A rover's wheel arm is raised and lowered by a gear clamped to its pivot shaft, inside a greased case. Angles are about the pivot, from the arm's own direction.

- Pinion: 20 teeth, module 1.25, 20° pressure angle, centre 50 mm from the pivot. Over the swing it travels from 60° to 180°.
- The gear's own edges strike the case's walls as end stops, 1° past each end of the swing. The walls stand 130° to each side of the pinion.
- Room: radius 40 mm where the teeth sweep, 19 mm elsewhere, 6 mm thick.
- Shaft: 11.97 mm pilot, which alone centres the gear; a 4 mm dowel at 11 mm radius and 0°, which may lie 0.3 mm off radially; four M3 screws on 22 mm, at 45°, ending in the gear.
- Torque: 5.7 N m, 11.4 N m at the limit.
- Left and right arms are mirrored; 20 a year altogether.

A 50 mm centre distance with a 20-tooth pinion gives 60 teeth, but the pinion meets only 120° of them. So the gear is a sector about the 120° line. Its edges must lie 130 - 60 - 1 = 69° to each side, which is exactly 23 teeth. The rest is a hub of 16 mm radius.

It is laser-cut from 7075, bored, slotted and tapped in one set-up, then hobbed on its pilot bore and hard anodised against wear, with bore, slot and threads masked: a 0.05 mm coat grows 0.025 mm out of each wall, and would close the bore to 11.95 mm and the slot to 3.97 mm. At 5 mm thick it has 0.5 mm on each side. The limit torque puts 11.4 / 0.0375 = 304 N on a tooth, about 304 / (5 x 1.25 x 0.42) = 116 MPa, well within 7075.

The dowel's slot is 4.02 mm across, where it takes the torque, and 0.6 mm longer radially, so that it does not fight the pilot. Both faces are flat and alike: turned over, the gear serves the other hand.

CAD program (CadQuery, mm):

```python
"""Arm gear. Turned over, it serves the arms of the other hand."""

import math
import cadquery as cq

DOWEL_PLAY = 0.02
THICK_PLATE_T = 5
ARM_UP, ARM_DOWN = 30, -90  # the swing, from where the pinion stands at 90 degrees to the arm
ARM_MODULE = 1.25
ARM_GEAR_TEETH = 60
BACKLASH = 0.08
SECTOR_TEETH = 23
SECTOR_HUB_R = 16
SECTOR_ROOT_R = 2
GEAR_DOWEL = (4, 12)
DOWEL_FLOAT = 0.3
PILOT_D = 12
GEAR_PCD = 22


def polar(radius, angle):
    return radius * math.cos(math.radians(angle)), radius * math.sin(math.radians(angle))


def at_radius(radius):
    """Picks the upright edges that lie on a circle about the origin."""
    return lambda edge: abs(math.hypot(edge.Center().x, edge.Center().y) - radius) < 0.01


def sector_outline(module, teeth, backlash, middle, count):
    """A slice of a gear, with count involute teeth of 20 degrees about its middle."""
    pressure, pitch_r = math.radians(20), module * teeth / 2
    base_r, tip_r, root_r = pitch_r * math.cos(pressure), pitch_r + module, pitch_r - module * 1.25
    involute = lambda angle: math.tan(angle) - angle
    thickness = module * math.pi / 2 - backlash
    half = lambda r: math.degrees(thickness / 2 / pitch_r + involute(pressure) - involute(math.acos(base_r / r)))
    radii = [root_r + (tip_r - root_r) * (k / 4) ** 1.5 for k in range(5)]

    pitch = 360 / teeth
    start, end = middle - pitch * count / 2, middle + pitch * count / 2
    outline = cq.Workplane("XY").lineTo(*polar(root_r, start))
    last = start
    for k in range(count):
        at = start + pitch * (k + 0.5)
        foot = at - half(root_r)
        outline = (
            outline.threePointArc(polar(root_r, (last + foot) / 2), polar(root_r, foot))
            .spline([polar(r, at - half(r)) for r in radii[1:]], includeCurrent=True)
            .threePointArc(polar(tip_r, at), polar(tip_r, at + half(tip_r)))
            .spline([polar(r, at + half(r)) for r in radii[-2::-1]], includeCurrent=True)
        )
        last = at + half(root_r)
    return outline.threePointArc(polar(root_r, (last + end) / 2), polar(root_r, end)).close()


GEAR_DOWEL_AT = (GEAR_PCD / 2, 0)
SECTOR_MIDDLE = 90 - (ARM_UP + ARM_DOWN) / 2

# toothed sector and hub
gear = (
    sector_outline(ARM_MODULE, ARM_GEAR_TEETH, BACKLASH, SECTOR_MIDDLE, SECTOR_TEETH)
    .extrude(THICK_PLATE_T)
    .union(cq.Workplane("XY").circle(SECTOR_HUB_R).extrude(THICK_PLATE_T))
)
gear = (
    gear.edges("|Z")
    .filter(at_radius(SECTOR_HUB_R))
    .filter(lambda edge: abs(edge.Center().y) > 1)
    .fillet(SECTOR_ROOT_R)
)

# pilot and screws
gear = (
    gear.faces(">Z")
    .workplane(origin=(0, 0, 0))
    .hole(PILOT_D)
    .faces(">Z")
    .workplane(origin=(0, 0, 0))
    .polarArray(GEAR_PCD / 2, 45, 360, 4)
    .hole(3)
)

# Close across, where it takes the torque, and long toward the pilot, which alone centres the piece.
dowel_d = GEAR_DOWEL[0] + DOWEL_PLAY
gear = (
    gear.faces(">Z")
    .workplane(origin=(0, 0, 0))
    .pushPoints([GEAR_DOWEL_AT])
    .slot2D(2 * DOWEL_FLOAT + dowel_d, dowel_d)
    .cutThruAll()
)

result = gear
```
